- What it does: closes a toy's battery pack and hangs it under the aircraft's belly.
- Datum: belly z 0, aircraft centre, Y to the nose; mm.
- ABS tray below: rim at z -1.1, outside 25.4 x 38.3 about y 3.3, walls 0.95.
- Belly floor, 0.9 thick, with four slots 3.8 wide and 4.8 long, at x ±8.3, front ends at y -10.6 and 17.3. The pack enters 3.2 aft of its place, then slides forward.
- A circuit board lies above, underside z 3.4.
- Plug body 9 x 4 at y -10.2 rises through to z 3; its flange, top z -1.1, must be held down.
- Two gussets in the tray, 0.9 thick at x ±6.3, run forward from its rear wall to y -11.9, with their tops at z -1.4; the lid must miss them.
- Tray latches pass at x ±12.7, y 3.7: 4 long, moving 1.1 inward.
- Drop load: 35 N pulling the pack down, twice that at the peak.
- 100,000 packs a year, indoor use.

Ultrasonic welding wants like on like, so the lid is moulded in ABS to match the tray. It is a 1.1 mm plate with a lip, 1 mm deep, that locates it inside the walls.

Four L-shaped toes hang the pack. Each is 3.6 mm wide and 1.3 mm thick, reaches 2.5 mm over the floor and runs 0.2 mm above it. Slid 3.2 mm aft, its tip clears the slot by 0.7 mm. At 35 N a toe carries 8.8 N on average; with a 1.7 mm lever on its upright that makes 17 MPa, and 33 at the peak, against a yield near 40.

The toes would be undercuts, so a window in the plate lies under each one. Pins of the lower mould half rise through it and form the underside, without slides. The plate holds the plug's flange down round a close opening. Notches at the sides give the latches their stroke and stop them when they are pinched.

The model, in FreeCAD:

```python
"""Battery lid."""

import math
import FreeCAD as App
import Part
from FreeCAD import Vector

DRAFT = 1.0
LEAD_IN = 0.3
FLOOR = 0.9
HATCH_W, HATCH_REAR, HATCH_FRONT, HATCH_EDGE_R = 24.9, -15.6, 22.2, 0.6
HATCH_DEPTH = 15.1
HATCH_WALL = 0.95
LATCH_PLAY = 0.2
TOE_X, TOE_YS, TOE_W, TOE_L, TOE_T = 8.3, (-10.7, 17.2), 3.6, 2.6, 1.3
TONGUE_Y = 3.7
TONGUE_W = 10.0
TONGUE_SLIT = 1.0
TONGUE_STROKE = 1.1
BARB_L = 4.0
LID_T, LIP_T, LIP_H = 1.1, 1.1, 1.0
GUSSET_X = 6.3
PLUG_Y = -10.2
PLUG_W = 9.0
PLUG_L = 4.0
TOES = [Vector(side * TOE_X, y, 0) for side in (-1, 1) for y in TOE_YS]
BARB_X = HATCH_W / 2 + (HATCH_DEPTH - LID_T) * math.tan(math.radians(DRAFT))


def lean(height, angle=DRAFT):
    return abs(height) * math.tan(math.radians(angle))


def pad(width, length, root, tip, draft=DRAFT):
    """A drafted rib or pocket from z = root to z = tip, width x length at its tip."""
    more = lean(tip - root, draft)
    x, y = width / 2, length / 2
    return wedge((root, -x - more, x + more, -y - more, y + more), (tip, -x, x, -y, y))


def wedge(*levels):
    """A rib or pocket through two rectangles, each given as (z, x0, x1, y0, y1)."""
    (z, x0, x1, y0, y1), (top_z, top_x0, top_x1, top_y0, top_y1) = sorted(levels)
    # makeWedge tapers along Y, so it is stood up along Z
    body = Part.makeWedge(x0, z, -y1, -top_y1, top_x0, x1, top_z, -y0, -top_y0, top_x1)
    return body.rotated(Vector(0, 0, 0), Vector(1, 0, 0), 90)


def across(width, *profile):
    """A prism of the given width along X, through the points (y, z)."""
    points = [Vector(-width / 2, y, z) for y, z in profile]
    return Part.Face(Part.makePolygon(points + points[:1])).extrude(Vector(width, 0, 0))


def hatch_plate():
    """The slice of the hatch's skin that belongs to the lid."""
    length = HATCH_FRONT - HATCH_REAR + 2 * lean(HATCH_DEPTH - LID_T)
    body = pad(2 * BARB_X, length, 0, -LID_T).translated(Vector(0, (HATCH_FRONT + HATCH_REAR) / 2, 0))
    corners = [e for e in body.Edges if e.BoundBox.ZLength > LID_T / 2]
    return body.makeFillet(HATCH_EDGE_R, corners)


def toe_windows():
    """The room under each toe, which opens in a window of the lid."""
    window = wedge(*[(z, -TOE_W / 2 - more, TOE_W / 2 + more, 0, TOE_L + more)
                     for z, more in ((-LID_T, 0.25), (FLOOR + LATCH_PLAY + LEAD_IN, 0.05))])
    return [window.translated(place) for place in TOES]


def make_battery_lid():
    """Welded on the hatch by ultrasound, it holds the plug and hangs on the frame by four toes"""
    under, middle = FLOOR + LATCH_PLAY, Vector(0, (HATCH_FRONT + HATCH_REAR) / 2, 0)
    width, length = (size + 2 * (BARB_X - HATCH_W / 2 - HATCH_WALL) - LATCH_PLAY
                     for size in (HATCH_W, HATCH_FRONT - HATCH_REAR))

    # Lip that locates it, broken at the tongues and the plug
    lip = pad(width - 2 * lean(LIP_H, 5), length - 2 * lean(LIP_H, 5), -LID_T, -LID_T - LIP_H, 5).translated(middle)
    lip = lip.cut(pad(width - 2 * LIP_T, length - 2 * LIP_T, -LID_T - LIP_H, -LID_T).translated(middle))
    lip = lip.cut(pad(2 * HATCH_W, TONGUE_W + 2 * TONGUE_SLIT, -LID_T - LIP_H, -LID_T).translated(Vector(0, TONGUE_Y, 0)))
    lip = lip.cut(pad(2 * (GUSSET_X + HATCH_WALL), 2 * PLUG_L, -LID_T - LIP_H, -LID_T).translated(Vector(0, HATCH_REAR, 0)))

    # Plate; the ridge that melts in the weld is left out
    plate = hatch_plate()
    plate = plate.cut(pad(PLUG_W + LATCH_PLAY, PLUG_L + LATCH_PLAY, -LID_T, 0, 10).translated(Vector(0, PLUG_Y, 0)))

    # Notches in which the barbs move; they back them in a knock and stop them when pinched
    notch = pad(2 * (HATCH_WALL + TONGUE_STROKE), BARB_L + LATCH_PLAY, -LID_T, 0)
    for side in (-1, 1):
        plate = plate.cut(notch.translated(Vector(side * BARB_X, TONGUE_Y, 0)))
    for window in toe_windows():
        plate = plate.cut(window)

    toe = across(TOE_W, (-TOE_T, 0), (0, 0), (0, under), (TOE_L - 2 * LEAD_IN, under), (TOE_L, under + LEAD_IN), (TOE_L, under + TOE_T - LEAD_IN),
                 (TOE_L - LEAD_IN, under + TOE_T), (LEAD_IN - TOE_T, under + TOE_T), (-TOE_T, under + TOE_T - LEAD_IN))
    return plate.multiFuse(lip.Solids + [toe.translated(place) for place in TOES]).removeSplitter()


result = make_battery_lid()
Part.show(result)
```
